This part joins the two levers of a hand-squeezed guitar capo for life and is the axle on which one of them turns.

- Datum: the face of a boss inside the fixed lever.
- To one side of it the fixed lever has a 4.5 mm bore, 4.1 mm long. Beyond that a glued cap leaves 0.9 mm of height, 13 mm across.
- To the other side the turning lever has a 6.5 mm bore from 0.1 to 12.9 mm. It ends in a recess 9.9 mm wide at its floor and 1 mm deep.
- Both bores are countersunk 0.2 mm at 45° on the side this part goes in from: at the boss face and at the recess floor.
- The turning lever needs 0.1 to 0.3 mm of end play, whatever force the assembler uses.
- Motion: 30° swings, 30,000 times, greased. Side load: up to 125 N.
- It goes in from the recess side. Nobody will take it apart.
- 200,000 a year, for a cheap product.

End play that does not depend on the assembler calls for a shoulder, so this is a stepped rivet. The 6.44 mm journal is 13.05 mm long. Its shoulder seats on the boss and its head stops 0.15 mm short of the recess floor, which with the 0.1 mm at the boss gives 0.25 mm of play. The countersinks make room for the 0.2 mm fillets under shoulder and head, so the shoulder seats flat.

The shank is 4.46 mm across. Its end is tubular, with a 3 mm hole, so it rolls over easily into a 6.6 mm flange. That flange is 0.7 mm high and clears the cap by 0.2 mm. At worst, with 125 N at the bore's far end, the shank sees 125 x 12.9 / 8.7 = 185 MPa in bending, which cold-worked steel bears.

The head is 9.5 mm wide and 1.6 mm thick, partly sunk in the recess. Cold heading in C10C steel suits the stepped shape and the volume, and leaves the end soft enough to roll. The rivet is tumbled and blackened.

The model, in CadQuery:

```python
"""Pivot pin, with its end as rolled over.

Z = 0 is the underside of the head and Z runs toward the rolled end, so the boss face is at Z = 13.05.
BOSS_Y, EYE_Y and HEAD_Y are measured from the middle of the fixed lever's width.
"""

import cadquery as cq

WIDTH = 14
HALF = WIDTH / 2
BOSS_Y = -3.9
SPIGOT = 1
EYE = 2.8
EYE_GAP = 0.2
BORE_D = 6.5
HOLE_D = 4.5
HEAD_D, HEAD_T, HEAD_PLAY = 9.5, 1.6, 0.15  # the rivet's shoulder sets this play under the head
HEAD_SUNK = 1
JOURNAL_D, SHANK_D, PIN_R = BORE_D - 0.06, HOLE_D - 0.04, 0.2
ROLL_D, ROLL_T, TUBE_D, TUBE_DEPTH = 6.6, 0.7, 3, 1  # the rivet's tubular end, as rolled over
EYE_Y = HALF + EYE_GAP
HEAD_Y = EYE_Y + EYE - HEAD_SUNK + HEAD_PLAY
JOURNAL_LENGTH, GRIP = HEAD_Y - BOSS_Y, BOSS_Y + HALF + SPIGOT

end = JOURNAL_LENGTH + GRIP
profile = [
    (0, -HEAD_T), (HEAD_D / 2, -HEAD_T), (HEAD_D / 2, 0), (JOURNAL_D / 2, 0),
    (JOURNAL_D / 2, JOURNAL_LENGTH), (SHANK_D / 2, JOURNAL_LENGTH),
    (SHANK_D / 2, end), (ROLL_D / 2, end), (ROLL_D / 2, end + ROLL_T),
    (TUBE_D / 2, end + ROLL_T), (TUBE_D / 2, end - TUBE_DEPTH), (0, end - TUBE_DEPTH),
]
pin = cq.Workplane("XZ").polyline(profile).close().revolve(360, (0, 0, 0), (0, 1, 0))

# the head's rim, then the outside and the mouth of the rolled end
pin = pin.faces("<Z").edges().fillet(1)
pin = pin.faces(">Z").edges(cq.selectors.RadiusNthSelector(-1)).fillet(0.6)
pin = pin.faces(">Z").edges(cq.selectors.RadiusNthSelector(0)).fillet(0.8)

# both shoulders and the bottom of the tube
levels = (0, JOURNAL_LENGTH, end - TUBE_DEPTH)
pin = (
    pin.edges("%CIRCLE")
    .filter(lambda e: any(abs(e.Center().z - z) < 1e-4 for z in levels))
    .fillet(PIN_R)
)

result = pin
```
